The right-hand end of a switchgear cabinet needs a wall that also ties base, tank and front frame together. Datum: the front bottom corner of its inner face; (depth, height) in mm.

- The cabinet is 790 deep and 1,320 high; a relay box stands on top.
- Tank: M8 studs, 20 long, at 295 and 760 deep, each at heights 698 and 1,276; two more at (430, 1,293) and (555, 1,293).
- 4.8 mm rivets: floor (300, 510, 740; 12); back wall (414; 58, 104, 417, 468); rear cover (770; 70, 450); front post (50; 130, 630); sill (100, 199; 660); ceiling (100, 205; 1,302).
- An earth bar of 30 × 5 passes out, centred at (290, 648.5).
- Apart from that bar, nothing may stand out more than 30, so that the unit can go close to a building wall.
- Indoor air; the cabinet is IP3X, so no rod of 2.5 mm may get in; 200 a year.

A flat sheet of this size would drum and buckle, so the wall is a shallow pan, open outward, with 25 mm flanges on all four sides. The 20 mm studs and their nuts stay inside that depth, and the inner face stays flat against tank and frame.

The front flange has a 30 mm return, which stiffens the front corner. The top flange turns down 13 mm at its outer edge. I use 2 mm galvanised DX51D: it is cut and folded without later painting, and it rivets well.

All holes come from one laser cut, so the parts riveted to it line up: 10 mm for the studs, 4.9 mm for the rivets, and a 32 × 7 mm slot for the earth bar, with 1 mm of play all round. Two 108 mm knock-outs, some smaller break-out panels and a row of 5 mm holes in the front and rear flanges are cut at the same time.

For IP3X the web has no spare holes: through one of 5 mm, or a slot 4 mm wide, a 2.5 mm rod could reach the cable compartment and the mechanisms. Rivets fill their holes, nuts close those of the studs, and the slits round knock-outs and panels are 1.5 mm wide. Beside the earth bar the gap is 2 mm even if the bar lies against one side of its slot. The 5 mm holes in the front and rear flanges lie outside the cabinet.

The part in build123d (millimetres):

```python
"""Right wall."""

import math
from build123d import *

def polar(radius, angle, about=(0, 0)):
    return (about[0] + radius * math.cos(math.radians(angle)), about[1] + radius * math.sin(math.radians(angle)))


def offset_to(spot, origin):
    return (spot[0] - origin[0], spot[1] - origin[1], *spot[2:])


def heading(start, end):
    return math.degrees(math.atan2(end[1] - start[1], end[0] - start[0]))


ORIGIN = (0, 0)
SIDES = (-1, 1)
PILOT_HOLE = 5
STUD_HOLE = 10
DEPTH, HEIGHT = 790, 1320
SHEET = 2
RELIEF = 5
SLIT, SLIT_TIE = 1.5, 3  # the cut round a knock-out and each neck that holds it
BEND_RADIUS = {0.8: 0.8, 1: 1, 2: 2, 3: 4, 4: 5, 5: 7, 8: 10}  # by thickness
PAN, PAN_HOLES = 25, 13
PAN_LIP = 30  # the deepest return that clears the gooseneck punch
PAN_TOP_LIP = 13
WALL_FRONT_HOLES, WALL_REAR_HOLES = [38 + 248 * n for n in range(6)], (40, 280, 380, 525, 775, 1025)  # heights
WALL_HATCH, WALL_HATCHES = (34, 30), [(97, 962), (141, 962)]
WALL_KNOCKOUT, WALL_KNOCKOUTS = 108, [(205, 148), (590, 148)]
WALL_TAB, WALL_TABS = (16, 28), [(176, z) for z in (148, 608)]
RIVET_HOLE = 4.9
POST_RIVET_Y = 50
POST_RIVETS = (130, 630)
SILL_RIVETS = [(100, 660), (199, 660)]
CEILING_RIVETS = [(100, 1302), (205, 1302)]
FLOOR_RIVETS = [(y, 12) for y in (300, 510, 740)]
BACK_RIVETS = [(414, z) for z in (58, 104, 417, 468)]
COVER_RIVETS = [(770, z) for z in (70, 450)]
TANK_STUDS = [(y, z) for y in (295, 760) for z in (698, 1276)]
PLATE_STUDS = [(430, 1293), (555, 1293)]
EARTH_Y = 290
EARTH_Z = 681
EARTH_BAR = 5
EARTH_W = 30
EARTH_PIN_FOOT = 30
PLANES = {"x": (Plane.YZ, 1), "y": (Plane.XZ, -1), "z": (Plane.XY, 1)}


def poly(*corners, origin=ORIGIN):
    """An outline through corners (u, v), or (u, v, radius) where they are rounded."""
    corners = [offset_to(c, origin) for c in corners]
    with BuildSketch() as outline:
        Polygon(*[c[:2] for c in corners], align=None)
        for corner in corners:
            if len(corner) > 2 and corner[2]:
                fillet(outline.vertices().sort_by_distance((*corner[:2], 0))[0], corner[2])
    return outline.sketch


def box(u0, u1, v0, v1, radius=0):
    return poly((u0, v0, radius), (u1, v0, radius), (u1, v1, radius), (u0, v1, radius))


def rect(width, height, at=ORIGIN, radius=0):
    return box(at[0] - width / 2, at[0] + width / 2, at[1] - height / 2, at[1] + height / 2, radius)


def discs(diameter, *spots, origin=ORIGIN):
    with BuildSketch() as outline:
        with Locations(*[offset_to(s, origin) for s in spots or [origin]]):
            Circle(diameter / 2)
    return outline.sketch


def pad(axis, start, end, *outlines, less=(), mode=Mode.ADD):
    """Sketches outlines square to the axis (x: y, z; y: x, z; z: x, y) and extrudes them from start to end."""
    plane, way = PLANES[axis]
    with BuildSketch(plane.offset(way * start)) as section:
        add(outlines)
        if less:
            add(less, mode=Mode.SUBTRACT)
    extrude(section.sketch, amount=way * (end - start), dir=plane.z_dir, mode=mode)


def cut(axis, start, end, *outlines, less=()):
    pad(axis, start, end, *outlines, less=less, mode=Mode.SUBTRACT)


def bent(points, thick, radius):
    """The corners of a sheet's section. The points lie on the face that is outside the first bend."""
    ways = [heading(a, b) for a, b in zip(points, points[1:])]
    turns = [0, *[(b - a + 180) % 360 - 180 for a, b in zip(ways, ways[1:])], 0]
    side, near, far = math.copysign(1, turns[1]), [], []
    for point, way, turn in zip(points, [ways[0], *ways], turns):
        outer = turn * side > 0
        near.append((*point, turn and radius + thick * outer))
        far.append((*polar(thick / math.cos(math.radians(turn / 2)), way + turn / 2 + 90 * side, point), turn and radius + thick * (not outer)))
    return [*near, *far[::-1]]


def fold(axis, start, end, *points, thick=SHEET):
    """Folded sheet, seen along the axis."""
    pad(axis, start, end, poly(*bent(points, thick, BEND_RADIUS[thick])))


def end_pan(depth, height, top_lip):
    """An end wall's pan, open toward +x; its front flange and return form the cabinet's corner."""
    fold("z", 0, height, (PAN, PAN_LIP), (PAN, 0), (0, 0), (0, depth), (PAN, depth))
    cut("x", 0, PAN, *[box(PAN_LIP + SHEET, depth, z - RELIEF, z + RELIEF) for z in (0, height)])
    fold("y", PAN_LIP + 2 * SHEET, depth - RELIEF, (PAN, 0), (0, 0), (0, height), (PAN, height), *[(PAN, height - PAN_TOP_LIP)] * top_lip)


def hatch(width, height, spot):
    """Four slits round a panel that is broken out at its corners."""
    return ([rect(width - 2 * SLIT_TIE, SLIT, (spot[0], spot[1] + s * height / 2)) for s in SIDES]
            + [rect(SLIT, height - 2 * SLIT_TIE, (spot[0] + s * width / 2, spot[1])) for s in SIDES])


def knockouts(diameter, *spots):
    """Discs that hang on two necks."""
    cut("x", 0, SHEET, discs(diameter, *spots), less=[discs(diameter - 2 * SLIT, *spots), *[rect(SLIT_TIE, 2 * diameter, spot) for spot in spots]])


def end_wall():
    rivets = SILL_RIVETS + CEILING_RIVETS + FLOOR_RIVETS + BACK_RIVETS + COVER_RIVETS + [(POST_RIVET_Y, z) for z in POST_RIVETS]
    with BuildPart() as wall:
        end_pan(DEPTH, HEIGHT, True)
        cut("y", 0, SHEET, discs(PILOT_HOLE, *[(PAN_HOLES, z) for z in WALL_FRONT_HOLES]))
        cut("y", DEPTH - SHEET, DEPTH, discs(PILOT_HOLE, *[(PAN_HOLES, z) for z in WALL_REAR_HOLES]))
        cut("x", 0, SHEET, discs(RIVET_HOLE, *rivets), discs(STUD_HOLE, *TANK_STUDS, *PLATE_STUDS))  # rivets and nuts close them all, for IP3X
        cut("x", 0, SHEET, *[slit for spot in WALL_HATCHES for slit in hatch(*WALL_HATCH, spot)])
        cut("x", 0, SHEET, *[slit for spot in WALL_TABS for slit in hatch(*WALL_TAB, spot)])
        knockouts(WALL_KNOCKOUT, *WALL_KNOCKOUTS)
    return wall.part


with BuildPart() as wall:
    add(end_wall())
    cut("x", 0, SHEET, rect(EARTH_W + 2, EARTH_BAR + 2, (EARTH_Y, EARTH_Z - EARTH_PIN_FOOT - EARTH_BAR / 2)))  # for the earth bar

result = wall.part
```
